A servo's leadscrew needs an end stop that sets its axial float to about 0.04 mm at assembly and then stays put. The stop bears on a loose bronze washer, 1.5 mm across, whose outer face is the datum; from there the screw's tip reaches out 3.3 mm, 0.6 mm in diameter with a 0.15 mm pitch thread and a chamfered end. It turns with the screw, carries 0.78 N towards the washer and feels about 0.04 N·mm of drag there, and the board's surface lies 2.4 mm below the axis. Yearly need: 100,000.

A press-on ring would have to stop within hundredths of a millimetre; a nut does it by angle. One quarter turn back from contact is 0.15 / 4 = 0.04 mm, the float wanted.

It is moulded in PA6 with a plain 0.5 mm pilot bore. The 0.6 mm tip forms its own thread, and the tight nylon grips it, so no locking compound is needed. That grip against the washer's drag is still to be tested. A 0.1 mm chamfer at the washer end leads the tip in.

The length of 0.8 mm gives nearly five pitches behind the chamfer. Over them, 0.78 N shears the nylon at about 0.78 / (π x 0.6 x 0.7) = 0.6 MPa.

The outside is a hexagon, 1.9 mm across flats with 0.3 mm corner radii, so a small socket can turn it and count the quarter. It covers the washer fully and clears the board by more than 1 mm.

The part in build123d (millimetres):

```python
"""Collar. A hexagon nut, moulded with a plain pilot bore."""

from build123d import *

LEAD_IN = 0.1
COLLAR_D, COLLAR_L, COLLAR_R = 2.2, 0.8, 0.3
COLLAR_PILOT = 0.5

with BuildPart() as collar:
    with BuildSketch() as outline:
        RegularPolygon(COLLAR_D / 2, 6)
        fillet(outline.vertices(), COLLAR_R)
    extrude(amount=COLLAR_L)
    Hole(COLLAR_PILOT / 2)
    chamfer(collar.edges().filter_by(lambda e: e.is_closed).sort_by(Axis.Z)[0], LEAD_IN)

result = collar.part
```
